The power electronics of a mobile robot are wired on the bench, then dropped into a sealed steel box as one. This part carries them. Origin: centre of the box floor, x rearward, y across.
- Box: 240 × 530 mm outside, 2 mm sheet, 2 mm inside bend radius
- Box mounts: M8 screws come down through part and floor at x ±98, y ±250
- Six units, each with M4 screws at x −102 and 22, at y −198, −112, −48, 5, 92 and 198; their ears are 3 mm thick and the screws 8 mm long
- Terminal rail: M4 screws at x 55, y ±222
- Lid posts: M5 studs, reaching 5.3 mm in, at x −76 and 38, y ±248
- Units weigh 3 kg and give off 65 W, which leaves only through the box
- No access from below; 40 a year

Heat and blind access settle this one. Nuts can't be reached under the part, so every unit screws into it, and the 65 W has to spread before it enters the thin steel floor. A flat 6 mm sheet of 5052 aluminium does both.

The M4 screws go 5 mm into it, and the M5 studs 5.3 mm, so none touches the box. The plate lies flat on the floor, for heat contact.

It measures 231 × 521 mm with 5 mm corners. Its edge is 4.5 mm inside the box's outer face, while sheet and bend take up 4 mm, so it drops in without riding on the radius.

The outline is laser cut. Fourteen M4 and four M5 holes are drilled and tapped, and four 9 mm holes pass the M8 screws. It is left bare, because paint would only hold back the heat, and the box keeps water out.

The model, in build123d:

```python
"""Control plate. The brief's origin, the centre of the box floor, is at x = -640 here; the underside is z = 0."""

from build123d import *

LEFT, RIGHT = SIDES = (-1, 1)
RAIL_Y = 250
EAR = 14
BOX_X = (-760, -520)
BOX_W = 530
BOX_MOUNT_X = (-738, -542)
BOX_PLATE_T = 6
BOX_POSTS = [(x, y) for x in (-716, -602) for y in (-248, 248)]
BOX_UNIT_X, BOX_UNIT_L = -680, 110
BOX_UNITS = {"Servo drive": ((-198, 198), 76, 40), "Converter": ((-112,), 76, 40), "Fuse": ((-48,), 30, 40), "Contactor": ((5,), 50, 52), "Pump drive": ((92,), 100, 48)}  # y, width, height
BUSBAR_X, BUSBAR_L = -585, 430
CLEAR = {3: 3.4, 4: 4.5, 5: 5.5, 6: 6.6, 8: 9, 10: 11}
UP = (Align.CENTER, Align.CENTER, Align.MIN)
CUT = Mode.SUBTRACT
Z = Vector(0, 0, 1)


def facing(point, way, across=None):
    """A place whose z axis points along way."""
    return Location(Plane(point, x_dir=across, z_dir=way))


def ears(length):
    return [side * (length + EAR) / 2 for side in SIDES]


def boss(points, way, d, length, mode=Mode.ADD):
    with Locations(*[facing(point, way) for point in points]):
        Cylinder(d / 2, length, align=UP, mode=mode)


def holes(points, way, d, depth):
    boss(points, way, d, depth, CUT)


def slab(w, h, r, zs, plane=Plane.XY, at=(0, 0), mode=Mode.ADD):
    """A rounded rectangle on a plane, from one height to another."""
    with BuildSketch(plane.offset(zs[0])) as outline:
        with Locations(at):
            RectangleRounded(w, h, r)
    extrude(outline.sketch, zs[1] - zs[0], dir=plane.z_dir, mode=mode)


BOX_MOUNTS = [(x, side * RAIL_Y) for x in BOX_MOUNT_X for side in SIDES]
BOX_SCREWS = [(BOX_UNIT_X + ear, y) for ys, *_ in BOX_UNITS.values() for y in ys for ear in ears(BOX_UNIT_L)] + [(BUSBAR_X, ear) for ear in ears(BUSBAR_L)]
BOX_L, BOX_MID = BOX_X[1] - BOX_X[0], (sum(BOX_X) / 2, 0)

with BuildPart() as plate:
    slab(BOX_L - 9, BOX_W - 9, 5, (0, BOX_PLATE_T), at=BOX_MID)
    holes([(*at, 0) for at in BOX_MOUNTS], Z, CLEAR[8], BOX_PLATE_T)
    holes([(*at, 0) for at in BOX_SCREWS], Z, 4, BOX_PLATE_T)
    holes([(*at, 0) for at in BOX_POSTS], Z, 5, BOX_PLATE_T)

result = plate.part
```
